This piece is the cylinder and frame of a small air gripper; we need 1,000 a year. Heights are from its underside, radii from its axis. A piston (head 9.94 mm, 8 × 1 O-ring, skirt 10.44 mm) rests with its crown at 27.5 and moves down 5.5 under 0.65 MPa; its seal groove then ends at 19.8 and its skirt never rises above 18.6. Below it an M12 × 1 plug, threaded up to 3.3, seats at 7.9 on an 11 mm pilot.

Three 4 mm thick fingers at 90°, 210° and 330° turn on 2 × 13 mm pins, knurled to 2.12 at one end, at radius 8.3 and height 8.2. Their tails reach 20.6 and their noses touch the piston; 2.2 mm springs run from them to the plug at 4.6. A 4 mm round switch lies crosswise at 270°, height 24.8, radius 8.1. On top, an M10 × 1 stem carries a 4 mm plate, a nut tightened to 5 N·m and an M5 air fitting with 6 mm of thread.

Three fingers at 120° and a switch opposite one of them all want flats, so I start from 20 mm hexagon bar in 6061-T6. It is turned from both ends, indexed on the mill and anodised for the sliding piston.

The bore is 10 mm for the head and 10.5 mm below for the skirt, with 0.06 mm of play at each. The wider part also lets the seal pass the slots on its way in. The switch groove, 4.2 mm round with a 3.2 mm mouth, leaves 0.8 mm of wall to the bore.

Finger slots are 4.2 mm wide and open into the bore only up to 19, below the seal. Above that the tails swing in blind round windows. Webs 0.7 mm thick and 3.3 high keep the plug's thread whole.

A 2.5 mm roof carries the stem. The nut pulls with about 2,500 N, or 55 MPa in the 8.7 mm neck, which has a 0.4 mm fillet.

The model, in CadQuery:

```python
"""Body."""

from math import cos, radians, tan
import cadquery as cq

BODY_AF, BODY_H, BODY_CORNER = 20, 30, 0.5
STEM_D = 10
STEM_H = 15
STEM_CHAMFER = 0.7
NECK_D, NECK_H, NECK_R = 8.7, 2.3, 0.4
BODY_TOP = BODY_H + STEM_H
PORT_D = 5
PORT_DEPTH, PASSAGE_D = 7.5, 4.2
BORE_D, ROOF_T, HAUNCH = 10, 2.5, 0.3  # cylinder; its roof carries the stem and the lock nut's preload
BORE_DEPTH = BODY_H - ROOF_T
FINGER_ANGLES = (90, 210, 330)
SLOT_W, WINDOW_D, WINDOW_H = 4.2, 8, 18
WINDOW_FLOOR, SLOT_H, SLOT_CORNER = 5.8, 19, 0.8  # the windows are blind: only the slots reach the bore
WEB_R, WEB_H = 6.7, 3.3  # webs close the slots round the plug's thread, and stop a finger that is knocked shut
RELIEF_D, RELIEF_ANGLE = 10.5, 20  # guides the piston's skirt, and lets the seal in clear of the slots' edges
MOUTH_D, MOUTH_DEPTH = 11, 7.9  # pilot for the plug, ending in its seat
PLUG_THREAD_D = 12
MOUTH_TAP_DEPTH = 5
BORE_PROFILE = [(MOUTH_D, MOUTH_DEPTH), (RELIEF_D, MOUTH_DEPTH + (MOUTH_D - RELIEF_D) / 2), (RELIEF_D, SLOT_H),
                (BORE_D, SLOT_H + (RELIEF_D - BORE_D) / 2 / tan(radians(RELIEF_ANGLE))),
                (BORE_D, BORE_DEPTH - HAUNCH), (BORE_D - 2 * HAUNCH, BORE_DEPTH)]  # diameters and heights
PIVOT_R, PIVOT_H = 8.3, 8.2
PIN_D, PIN_L = 2, 13
PIN_HOLE_D = PIN_D + 0.03  # reamed, in body and finger
PIN_MOUTH_D, PIN_MOUTH_AT = 2.4, 6  # a countersunk mouth, square to the pin, meets the knurl all round
DRILL_POINT = 0.3  # of the diameter
GROOVE_D, GROOVE_MOUTH, GROOVE_R, GROOVE_H = 4.2, 3.2, 7.9, 24.8  # C-slot for 4 mm round cylinder switches
LEAD_IN = 0.3  # at bores and shaft ends

# stem
stem = (
    cq.Workplane("XZ")
    .polyline([(0, BODY_H), (NECK_D / 2, BODY_H), (NECK_D / 2, BODY_H + NECK_H),
               (STEM_D / 2, BODY_H + NECK_H + (STEM_D - NECK_D) / 2), (STEM_D / 2, BODY_TOP - STEM_CHAMFER),
               (STEM_D / 2 - STEM_CHAMFER, BODY_TOP), (0, BODY_TOP)])
    .close()
    .revolve(360, (0, 0, 0), (0, 1, 0))
)

# tapped mouth, cylinder, air passage and port
bore = (
    cq.Workplane("XZ")
    .polyline([(0, 0), (PLUG_THREAD_D / 2 + LEAD_IN, 0), (PLUG_THREAD_D / 2, LEAD_IN),
               (PLUG_THREAD_D / 2, MOUTH_TAP_DEPTH), (MOUTH_D / 2, MOUTH_TAP_DEPTH),
               *[(d / 2, z) for d, z in BORE_PROFILE], (PASSAGE_D / 2, BORE_DEPTH),
               (PASSAGE_D / 2, BODY_TOP - PORT_DEPTH), (PORT_D / 2, BODY_TOP - PORT_DEPTH),
               (PORT_D / 2, BODY_TOP - LEAD_IN), (PORT_D / 2 + LEAD_IN, BODY_TOP), (0, BODY_TOP)])
    .close()
    .revolve(360, (0, 0, 0), (0, 1, 0))
)

body = (
    cq.Workplane("XY")
    .polygon(6, BODY_AF / cos(radians(30)))
    .extrude(BODY_H)
    .edges("|Z")
    .fillet(BODY_CORNER)
    .union(stem)
    .edges(cq.selectors.NearestToPointSelector((0, 0, BODY_H)))
    .fillet(NECK_R)
    .cut(bore)
)

# slot, into the bore above its web
slot = (
    cq.Workplane("YZ")
    .center(0, (WEB_H + SLOT_H) / 2)
    .rect(SLOT_W, SLOT_H - WEB_H)
    .extrude(BODY_AF)
    .edges("|X")
    .fillet(SLOT_CORNER)
)
slot = slot.union(
    cq.Workplane("YZ", origin=(WEB_R, 0, WINDOW_H / 2)).rect(SLOT_W, WINDOW_H).extrude(BODY_AF)
)
# window
slot = slot.union(
    cq.Workplane("YZ", origin=(WINDOW_FLOOR, 0, WINDOW_H)).circle(WINDOW_D / 2).extrude(BODY_AF)
)

# pin seat through both cheeks, and its mouth
seat = (
    cq.Workplane(cq.Plane(origin=(PIVOT_R, 0, PIVOT_H), xDir=(0, -1, 0), normal=(0, 0, 1)))
    .polyline([(-PIN_L, 0), (PIN_L, 0), (PIN_L, PIN_MOUTH_D / 2), (PIN_MOUTH_AT, PIN_MOUTH_D / 2),
               (PIN_MOUTH_AT - DRILL_POINT * (PIN_MOUTH_D - PIN_HOLE_D), PIN_HOLE_D / 2),
               (-PIN_L, PIN_HOLE_D / 2)])
    .close()
    .revolve(360, (0, 0, 0), (1, 0, 0))
)

for angle in FINGER_ANGLES:
    body = body.cut(slot.rotate((0, 0, 0), (0, 0, 1), angle))
    body = body.cut(seat.rotate((0, 0, 0), (0, 0, 1), angle))

# lead-ins of the slots
lead_ins = (
    cq.Workplane("XY")
    .polarArray(BODY_AF / 2, FINGER_ANGLES[0], 360, len(FINGER_ANGLES))
    .polygon(4, SLOT_W + 2 * LEAD_IN)
    .extrude(WINDOW_H)
)

# switch groove
groove = (
    cq.Workplane("YZ", origin=(0, -GROOVE_R, GROOVE_H))
    .circle(GROOVE_D / 2)
    .extrude(BODY_AF, both=True)
    .union(
        cq.Workplane("XY")
        .box(2 * BODY_AF, GROOVE_D, GROOVE_MOUTH)
        .translate((0, -GROOVE_R - GROOVE_D / 2, GROOVE_H))
    )
)

result = body.cut(lead_ins).cut(groove)
```
